We need a spring that lifts a door lever back to level and holds it there. The lever's weight makes 0.06 N m about its pivot, and it should come up briskly in spite of friction. The press is 42 degrees clockwise, and at its end the spring may give 0.75 N m at most. Life is 100,000 presses, indoors, greased.

It sits around the lever's Ø16 spigot, in a round room of Ø28 and 3.8 mm high. At rest, the spigot has a slot 1.4 mm wide at the top, open outward from r 5.6 and flared beyond r 7. The fixed housing has an upright slot, also about 1.4 mm wide, centred 3.1 mm left of the vertical centreline and running from the room's edge up to 18.9 mm above the pivot. The opposite lever is a mirror image and should use the same spring. That makes 200,000 a year.

With 3.8 mm of height and 6 mm of radial room, a flat spiral gets the most wire in. It is spring steel, 1.1 x 3.5 mm, which leaves 0.3 mm of height free, in about three turns with gaps near 0.4 mm between them. The wire is about 210 mm long, 205 mm of it between the straight ends, so the rate is 80,000/205 = 390 N mm per radian.

Fitted with 50 degrees of wind-up it gives 0.34 N m at rest, over five times the lever's weight. At full press it gives 0.63 N m, under the limit. The nominal stress is then 627/0.706 = 890 MPa, high enough that the life needs a cycle test.

The inner end turns in on a 1.6 mm radius into the spigot's slot. The outer end turns up on 2 mm into a straight 3 mm leg, which the housing's slot holds. With 0.3 mm of play there the leg can tip by 6 degrees, which would be lost from the wind-up, so it is bent 8 degrees further. The other 2 add only 0.01 N m. Being flat, the spring serves the other lever turned over. It is wound soft, then hardened, tempered and blackened.

The program draws the spring in its free shape, with the winding 50 degrees more open than at rest. Made to the shape in which it sits at rest, it would be slack there and would not hold the lever level. With the same length of wire, the coil's radii are about 9.1 to 13.3 mm free and 8.8 to 12.55 mm at rest. The spring goes in slack, with the lever raised by 50 degrees, and is wound up by turning the lever level.

CAD program (CadQuery, mm):

```python
"""Return spring in its free shape, 50 degrees more open than it sits at rest."""

from math import asin, cos, copysign, degrees, radians, sin, tan
import cadquery as cq

DRAFT = 1.5
LUG_W = 4.5
SPIGOT_END = 0.4
GROOVE_LAND = 1.2
CLIP_T = 1
WASHER_H = 0.5
PLATE_T = 2
TAB_R = 5.7
CLIP_Z = SPIGOT_END + GROOVE_LAND
PLATE_Z = CLIP_Z + CLIP_T + WASHER_H
LEDGE_Z = PLATE_Z + PLATE_T
WIRE_T, WIRE_W = 1.1, 3.5
COIL_R, COIL_STEP, COIL_START, HALF_TURNS = 8.8, 0.75, 12, 5  # first half turn, growth of each next one, angle at which they start
HOOK_R, TANG, LEG_R, LEG = 1.6, 1.3, 2.2, 3
WIRE_SLOT = 1.4  # for tang and leg
PRELOAD = 50  # degrees by which the spring is wound up at rest
LEG_PRELOAD = 8  # degrees by which the leg is bent further, to bear on both walls of its slot
ROOM_Z = LEDGE_Z + WIRE_W + 0.3
SPRING_Z = (LEDGE_Z + ROOM_Z) / 2
TANG_X = (WIRE_T - WIRE_SLOT) / 2


def lean(depth):
    """How far a drafted wall leans over this depth."""
    return depth * tan(radians(DRAFT))


def bend_point(start, heading, radius, angle):
    """Where a bend from this point and heading has got to after this angle (positive to the left)."""
    r = copysign(radius, angle)
    a, b = radians(heading), radians(heading + angle)
    return start[0] + r * (sin(b) - sin(a)), start[1] + r * (cos(a) - cos(b))


def fitted_bends():
    """The wire's bends at rest (radius, degrees), from the tang in the spigot's slot to the leg in the housing's slot."""
    bends = [(HOOK_R, 90 + COIL_START), *((COIL_R + k * COIL_STEP, 180) for k in range(HALF_TURNS))]
    point, heading = (TANG_X, TAB_R + TANG), 90
    for radius, angle in bends:
        point = bend_point(point, heading, radius, angle)
        heading += angle
    radius = COIL_R + HALF_TURNS * COIL_STEP
    centre_x = point[0] - radius * sin(radians(COIL_START))
    leg_x = -(LUG_W + WIRE_T) / 2 - lean(SPRING_Z + WIRE_W / 2)
    past_top = degrees(asin((centre_x - leg_x - LEG_R) / (radius + LEG_R)))
    return [*bends, (radius, 180 - COIL_START + past_top), (LEG_R, -90 - past_top)]


def free_bends():
    """The same bends before winding up: each keeps its length of wire and opens by its share of the preload."""
    bends = fitted_bends()
    length = sum(radius * abs(angle) for radius, angle in bends)
    angles = [angle - PRELOAD * radius * abs(angle) / length for radius, angle in bends]
    angles[-1] -= LEG_PRELOAD
    return [(radius * angle / free, free) for (radius, angle), free in zip(bends, angles)]


def spring_path():
    """The free wire's middle line, from tang to leg."""
    point, heading = (TANG_X, TAB_R + TANG), 90
    wire = cq.Workplane("XY").moveTo(TANG_X, TAB_R).lineTo(*point)
    for radius, angle in free_bends():
        middle = bend_point(point, heading, radius, angle / 2)
        point = bend_point(point, heading, radius, angle)
        wire = wire.threePointArc(middle, point)
        heading += angle
    return wire.lineTo(point[0] + LEG * cos(radians(heading)), point[1] + LEG * sin(radians(heading))).wire()


result = (
    cq.Workplane("XZ", origin=(TANG_X, TAB_R, 0))
    .rect(WIRE_T, WIRE_W)
    .sweep(spring_path(), transition="transformed")
)
```
